This beam spans an arm-training table and carries a cross slide, whose arm support may be loaded with 300 N, 0.26 m in front of the rail. From its mid-length, the middle of its 110 mm deep supports and its support face (x right, y rear), it stands on M5 threads at x = ±387 (y −48, 18) and ±360 (y −48) and 4 mm dowels at ±387 (y −36), whose spacing varies by 1.5 mm either way; the 732 mm rail, with M4 screws at 40 mm pitch, sits 42 mm up at y = 37, centred at x = −30. Cover sheets lie against a front plane rising rearward at 58° from y = −127 and a rear plane leaning 2° forward from y = 60; a 60 mm square motor (x 272, y −100 to −32) and a 61 mm pulley (x 360, y −28 to −10) have axes 25 mm up, shaft bearings stand at x = 360, y = −42 to −30 and 33 to 46, and plugs need a 40 × 28 mm opening at (−318, −17); 300 a year.

The load sits far in front of the rail, so twist governs: 300 N × 0.26 m = 78 N m. A closed box under the rail resists it. With 39 N m toward each end, the box turns about 0.2°; a flat 6 mm plate of the beam's width would turn over ten times as far.

Rail seat, box, 6 mm base plate and the leaning front upstand all run lengthwise, so one 6063-T6 extrusion gives them together. The upstand and the box's rear wall already have the covers' angles and take their M3 threads.

It is sawn to 788 mm and milled. Motor and pulley reach about 5 mm below the support face, so a window opens the base plate under them. The box is cut away beyond x = 335 to seat the rear shaft bearing; there only the base plate and the front upstand carry on to the support, which makes this the beam's softest spot.

The left end has round holes and is located by its dowel. The right end has slots with 1.5 mm of play each way, to take up the supports' spacing.

The model, in CadQuery:

```python
"""Bridge beam. x and y are the brief's; the support face lies at z = 14."""

import math
import cadquery as cq

WALL = 3  # of all formed shells
DRAFT = 2
LEAN = math.tan(math.radians(DRAFT))
BRIDGE_FRONT = -131
BRIDGE_REAR = 66
BRIDGE_SEAM = 19
BRIDGE_SLOPE = 58
REAR_SCREW_XS, REAR_SCREW_Z = (-300, -100, 100, 300), 34
SHELF_T = 3
FRONT_SHELF = dict(bend=13, foot=6, screw=14, xs=range(-330, 331, 60))  # foot and screws are measured up the slope
REAR_SHELF = dict(bend=4.5, foot=26, xs=range(-325, 326, 130))
CLEAR = {3: 3.4, 4: 4.5, 5: 5.5, 6: 6.6, 8: 9}
SINK = 2.24  # ISO 10642: head across, in thread diameters
LONG = dict(pitch=5, width=15, back=1.17, land=0.57, root=1.5, tip=0.8, depth=1.9, groove=3.1, face=17, flange=1.5)
SHORT = dict(pitch=3, width=15, back=0.8, land=0.38, root=0.9, tip=0.45, depth=1.1, groove=1.9, face=16, flange=1)
LARGE_TEETH, MOTOR_TEETH, SHORT_L = 60, 20, 300
HUB_L = 8
LARGE_R, MOTOR_R = (n * SHORT["pitch"] / (2 * math.pi) for n in (LARGE_TEETH, MOTOR_TEETH))
SHORT_RUNS = SHORT_L - math.pi * (LARGE_R + MOTOR_R)
SHORT_C = (SHORT_RUNS + math.sqrt(SHORT_RUNS ** 2 - 8 * (LARGE_R - MOTOR_R) ** 2)) / 4
LONG_MID = HUB_L + LONG["flange"] + LONG["face"] / 2  # belt's middle from the hub's end
SHIM_T = 2
PRESS = 0.02  # by which seats of bearings and dowels are under size
HOUSING_T = 12
HOUSING_SCREW = 18.5
IDLER_HUB_L = 22
IDLER_SCREWS = [(-10, -25), (10, -25)]
IDLER_GUIDES = [(-10, -14), (10, -14)]
DOWEL_D = 4
MOTOR_L = 68
STOP_SCREWS = (19, 32)
BUFFER_STROKE = 7
DOWEL_HOLE = 4.05
TONGUE_Z = 9
TONGUE_T = 5
BEAM_SCREWS, BEAM_DOWEL, BEAM_FLOAT = [(387, -48), (387, 18), (360, -48)], (387, -36), 3  # the beam's right end floats in slots until these are tightened
BEAM_X, BEAM_Z, BEAM_T, BOX_Y, BOX_TOP, BOX_END = 394, TONGUE_Z + TONGUE_T, 6, 25, 56, 335
UPSTAND_UP = 34  # its front edge rises so far up the slope
BEAM_TOP = BEAM_Z + BEAM_T
X_RAIL = dict(length=732, width=24, height=8.5, pitch=40, holes=18, head=8, sink=4.5, top=14, gap=3.4, block_w=40, block_l=45.6, along=15, across=28, thread=3, deep=4)  # wide miniature rail 12
X_RAIL_X = -30
X_RAIL_Y = 37
X_SHAFT_X = 360
X_BELT_Y = 13.5
X_HUB_Y = X_BELT_Y + LONG_MID
X_LARGE_Y = -28
X_HOUSING_YS = (X_LARGE_Y - SHIM_T, X_HUB_Y + SHIM_T)  # their open faces
X_MOTOR_X, X_MOTOR_Y = X_SHAFT_X - SHORT_C, -32
X_WINDOW_END = X_SHAFT_X + 27  # of the beam's window, whose round corner clears the large pulley's flange
X_WING = 35
X_WING_W = 20
X_FOOT_SCREW = 21
X_TRAVEL = 625
NOSE_W = 30
X_STOP_X = X_TRAVEL / 2 + NOSE_W / 2 + BUFFER_STROKE
X_STOP_Y = -63
X_CHAIN = dict(width=12, height=8, wall=2, floor=2, link=20, across=-41, fixed=-35, loop=-197)  # drag chain
SKIRT_SCREWS = [(x, y) for x in (-330, 0, 330) for y in (-108, 20)]
X_DRIVE_AT = (90, -45)  # the X drive rides on the beam, so that no motor or encoder lead leaves the bridge
LEAD_WINDOW = (40, 28)
LEAD_WINDOW_AT = (-318, -17)
UNITS = {  # the table's electrical units; only the servo drive's size, which comes first, is used here
    "Servo supply": ((225, 124, 41), (-225, 232, 180)),
    "Logic supply": ((159, 97, 30), (250, 25, -90)),
    "Servo drive": ((77, 110, 31), (-240, 32, 0)),
    "Lift controller": ((52, 100, 30), (-374, 240, 180)),
    "Safety relay": ((45, 90, 27), (365, 32, 0)),
    "Mains filter": ((42, 56, 26), (345, 232, 180)),
    "Resistor fuse": ((22, 40, 16), (-315, 0, 0)),
    "Braking resistor": ((30, 60, 15), (-365, 2, 0)),
}
EAR = 6  # a unit's screws stand this far beyond its ends
BEAM_EARTH = (-80, -2)


def slope_plane(t=0):
    """The bridge cover's sloping front, t inside it; y runs up the slope from the seam."""
    s, c = math.sin(math.radians(BRIDGE_SLOPE)), math.cos(math.radians(BRIDGE_SLOPE))
    return cq.Plane(origin=(0, BRIDGE_FRONT + t * s, BRIDGE_SEAM - t * c), xDir=(1, 0, 0), normal=(0, -s, c))


def ears(size, at=(0, 0)):
    return [(at[0], at[1] + s * (size[1] / 2 + EAR)) for s in (-1, 1)]


def bridge_rear(z, t):
    return BRIDGE_REAR - t / math.cos(math.radians(DRAFT)) - (z - BRIDGE_SEAM) * LEAN


def rear_plane(t=0):
    """The bridge cover's leaning rear, t inside it, at the height of its screws."""
    s, c = math.sin(math.radians(DRAFT)), math.cos(math.radians(DRAFT))
    return cq.Plane(origin=(0, bridge_rear(REAR_SCREW_Z, 0) - t * c, REAR_SCREW_Z - t * s), xDir=(1, 0, 0), normal=(0, c, s))


def on_idler(points):
    return [(x - X_SHAFT_X, y + X_BELT_Y - IDLER_HUB_L / 2) for x, y in points]


def link_holes(chain):
    """Along a drag chain's end link, from where the chain meets it."""
    return [chain["link"] / 4, 3 * chain["link"] / 4]


def up_slope(up, t):
    """The y and z of a point so far up the bridge's slope, and t inside it."""
    return slope_plane(t).toWorldCoords((0, up, 0)).toTuple()[1:]


def across_slope(z, t):
    """The y and z of the point at this height that lies t inside the bridge's slope."""
    y0, z0 = up_slope(0, t)
    return y0 + (z - z0) / math.tan(math.radians(BRIDGE_SLOPE)), z


def beam_section():
    """A base plate with an upstand along its front and a box along its rear; both lean with the cover, and take its bearers."""
    seat = WALL + SHELF_T + 0.02
    rear = lambda z, t=0: (bridge_rear(z, seat + t), z)
    upstand = [across_slope(BEAM_TOP, seat + BEAM_T), up_slope(UPSTAND_UP, seat + BEAM_T), up_slope(UPSTAND_UP, seat), across_slope(BEAM_TOP, seat)]
    outline = [(upstand[-1][0], BEAM_Z), rear(BEAM_Z), rear(BOX_TOP), (BOX_Y, BOX_TOP), (BOX_Y, BEAM_TOP), *upstand]
    hollow = [(BOX_Y + 4, BEAM_TOP), rear(BEAM_TOP, 6), rear(BOX_TOP - 7, 6), (BOX_Y + 4, BOX_TOP - 7)]
    return outline, hollow


def x_drive_ears():
    return [(X_DRIVE_AT[0] + y, X_DRIVE_AT[1]) for _, y in ears(UNITS["Servo drive"][0])]


outline, hollow = beam_section()
beam = cq.Workplane("YZ").polyline(outline).close().extrude(BEAM_X, both=True)
beam = beam.cut(cq.Workplane("YZ").polyline(hollow).close().extrude(BEAM_X, both=True).edges("|X").fillet(2))

# seat of the rear bearing housing
beam = beam.cut(
    cq.Workplane("XY", origin=(BOX_END, 0, BEAM_TOP))
    .box(BEAM_X - BOX_END, 4 * BOX_Y + 40, BOX_TOP, centered=(False, True, False))
)

# for motor and reduction belt
x0, x1, y0, y1 = X_MOTOR_X - 35, X_MOTOR_X + 34, X_MOTOR_Y - MOTOR_L - 2, X_HOUSING_YS[0]
window = (
    cq.Workplane("XY", origin=(0, 0, BEAM_TOP))
    .polyline([(x0, y0), (x1, y0), (x1, y1), (X_WINDOW_END, y1), (X_WINDOW_END, 1), (x0, 1)])
    .close()
    .extrude(-BEAM_T)
    .edges("|Z")
    .fillet(5.5)
)
lead_window = (
    cq.Workplane("XY", origin=(*LEAD_WINDOW_AT, BEAM_TOP))
    .rect(*LEAD_WINDOW)
    .extrude(-BEAM_T)
    .edges("|Z")
    .fillet(5.5)
)
beam = beam.cut(window).cut(lead_window)

beam = (
    beam.copyWorkplane(cq.Workplane("XY", origin=(X_RAIL_X, X_RAIL_Y, BOX_TOP)))
    .rarray(X_RAIL["pitch"], 1, X_RAIL["holes"], 1)
    .hole(4, 8)
)

tapped = [(X_SHAFT_X + s * HOUSING_SCREW, y + way * HOUSING_T / 2) for s in (-1, 1) for y, way in zip(X_HOUSING_YS, (-1, 1))]
stops = [(s * (X_STOP_X + x), X_STOP_Y) for s in (-1, 1) for x in STOP_SCREWS]
motor_feet = [(X_MOTOR_X + s * (X_WING + X_WING_W / 2), X_MOTOR_Y - X_FOOT_SCREW) for s in (-1, 1)]
chain_end = [(X_CHAIN["fixed"] + x, X_CHAIN["across"]) for x in link_holes(X_CHAIN)]
beam = (
    beam.copyWorkplane(cq.Workplane("XY", origin=(0, 0, BEAM_TOP)))
    .pushPoints(BEAM_SCREWS)
    .slot2D(BEAM_FLOAT + CLEAR[5], CLEAR[5])
    .cutBlind(-BEAM_T)
    .pushPoints([BEAM_DOWEL])
    .slot2D(BEAM_FLOAT + DOWEL_HOLE, DOWEL_HOLE)
    .cutBlind(-BEAM_T)
    .pushPoints([(-x, y) for x, y in BEAM_SCREWS])
    .cskHole(CLEAR[5], SINK * 5, 90, BEAM_T)
    .pushPoints([(-BEAM_DOWEL[0], BEAM_DOWEL[1])])
    .hole(DOWEL_HOLE, BEAM_T)
    .pushPoints([*tapped, *x_drive_ears(), BEAM_EARTH])
    .hole(4, BEAM_T)
    .pushPoints([*stops, *motor_feet, *on_idler(IDLER_SCREWS)])
    .hole(5, BEAM_T)
    .pushPoints(on_idler(IDLER_GUIDES))
    .hole(DOWEL_D - PRESS, BEAM_T)
    .pushPoints([*SKIRT_SCREWS, *chain_end])
    .hole(3, BEAM_T)
)

beam = (
    beam.copyWorkplane(cq.Workplane(rear_plane(WALL + SHELF_T)))
    .pushPoints([(x, 0) for x in (*REAR_SCREW_XS, *REAR_SHELF["xs"])])
    .hole(3, BEAM_T + 1)
)
beam = (
    beam.copyWorkplane(cq.Workplane(slope_plane(WALL + SHELF_T)))
    .pushPoints([(x, FRONT_SHELF["screw"]) for x in FRONT_SHELF["xs"]])
    .hole(3, BEAM_T + 1)
)

result = beam
```
